Each end of an air cylinder needs a cover, and we want one part for both ends: 6,000 a year. Datum: cylinder axis at the housing's end face, y sideways, z up.

The housing's bore is 60 mm, widening to 61.3 mm at the face. A 4 mm air channel opens in the face at y 27.5, z -20.5 at one end and, seen from outside, at y -27.5 at the other. The cover must join it to the cylinder and seal both from outside. M5 threads are at y ±23.5, z -32 and y ±28, z 30.5. The face is 61 mm wide at its bottom, z -39, and 73 mm wide higher up; its top is at z 40.

The piston's rear ring, 50 mm across, comes up to 8.7 mm out of the housing. Air reaches 8 bar. Outdoors, -20 to 80 °C.

A hollow cover with a shaped seal groove suits die casting, in aluminium A380. Only the sealing face is milled and the screw holes drilled; then it is powder coated.

The plate is 6.5 mm thick and follows the housing's outline. A 60 mm dome with 4 mm walls gives a hollow 19.5 mm deep, more than the piston's 8.7 mm, and about 1 mm clear round its ring.

The O-ring's groove runs round bore and air channel together, so one seal closes both. It is 1.4 mm deep for 1.8 mm cord, a squeeze of 22%. It encloses about 3,550 mm², so 8 bar pushes with 2.8 kN, or 0.7 kN on each M5 screw.

A notch 2.5 mm deep leads from the channel to the bore. There is one on each side, and the outline is symmetrical, so the same cap fits both ends. The outer walls have 2 degrees of draft.

The part in CadQuery (millimetres):

```python
"""End cap, with its sealing face at z 0 and the cylinder's axis along z, outwards; x here is the brief's y, and y is its z."""

import math

import cadquery as cq

HEIGHT = 79
SIDE = 36.5
SOLE = 30.5
BEVEL = 7
AXIS_Z = 39
BELLY = (34, 19)
CHANNEL = (27.5, 18.5)
CAP_SCREWS = [(s * y, z) for y, z in ((23.5, 7), (28, 69.5)) for s in (-1, 1)]
CAP_T, CAP_HOLE, DOME_D, DOME_H, DOME_ROUND = 6.5, 5.5, 60, 17, 4
CAP_WALL, NOTCH_W, NOTCH_DEPTH = 4, 3.2, 2.5
CAP_GROOVE_W = 2.5
CAP_GROOVE = 1.4
SEAL_SIDE = [(31.3, -24, 5), (34.2, 33, 32)]  # the O-ring runs round bore and air channel
SEAL_PATH = [(0, -34.4, 30), *SEAL_SIDE, *[(-y, z, r) for y, z, r in SEAL_SIDE[::-1]]]


def rounded(corners):
    """An outline through corners of x, y, radius."""
    points = [cq.Vector(x, y, 0) for x, y, _ in corners]
    outline = cq.Face.makeFromWires(cq.Wire.makePolygon(points, close=True))
    for x, y, radius in corners:
        corner = cq.selectors.NearestToPointSelector((x, y, 0)).filter(outline.Vertices())
        outline = outline.fillet2D(radius, corner)
    return cq.Workplane("XY").newObject([outline.outerWire()]).toPending()


CAP_SIDE = [(SOLE, 0, 2), (*BELLY, 2), (SIDE, AXIS_Z - 1.5, 2), (SIDE, HEIGHT - BEVEL, 2), (SIDE - BEVEL, HEIGHT, 2)]
CAP_OUTLINE = [(y, z - AXIS_Z, r) for y, z, r in CAP_SIDE + [(-y, z, r) for y, z, r in CAP_SIDE[::-1]]]
CAP_HOLES = [(y, z - AXIS_Z) for y, z in CAP_SCREWS]
NOTCH = cq.Vector(CHANNEL[0], CHANNEL[1] - AXIS_Z, 0)


def cap_hollow():
    """The room inside the cap, the seal's groove, and a notch to the air channel on either side so that one cap fits both ends."""
    r, depth = DOME_D / 2 - CAP_WALL, CAP_T + DOME_H - CAP_WALL
    hollow = (
        cq.Workplane("XZ")
        .polyline([(0, 0), (r + 0.6, 0), (r - 0.7, depth), (0, depth)])
        .close()
        .revolve(360, (0, 0, 0), (0, 1, 0))
        .faces(">Z")
        .edges()
        .fillet(1.2)
    )
    for side in (-1, 1):
        x, y = side * NOTCH.x, NOTCH.y
        notch = (
            cq.Workplane("XY", origin=(0.85 * x, 0.85 * y, 0))
            .slot2D(0.3 * NOTCH.Length + NOTCH_W, NOTCH_W, math.degrees(math.atan2(y, x)))
            .extrude(NOTCH_DEPTH, taper=5)
        )
        hollow = hollow.union(notch)
    groove = (
        rounded(SEAL_PATH)
        .offset2D(CAP_GROOVE_W / 2)
        .extrude(CAP_GROOVE, taper=4)
        .cut(rounded(SEAL_PATH).offset2D(-CAP_GROOVE_W / 2).extrude(CAP_GROOVE, taper=-4))
    )
    return hollow.union(groove)


def cap_casting():
    base = rounded(CAP_OUTLINE).extrude(CAP_T, taper=2).faces(">Z").edges().fillet(0.8)
    dome = cq.Workplane("XY", origin=(0, 0, CAP_T)).circle(DOME_D / 2).extrude(DOME_H, taper=2)
    return (
        base.union(dome)
        .faces(">Z")
        .edges()
        .fillet(DOME_ROUND)
        .edges("%CIRCLE")
        .filter(lambda e: abs(e.radius() - DOME_D / 2) < 0.01)
        .fillet(1)
        .cut(cap_hollow())
    )


holes = (
    cq.Workplane("XY", origin=(0, 0, CAP_T))
    .pushPoints(CAP_HOLES)
    .circle(CAP_HOLE / 2)
    .extrude(-CAP_T)
)

result = cap_casting().cut(holes)
```
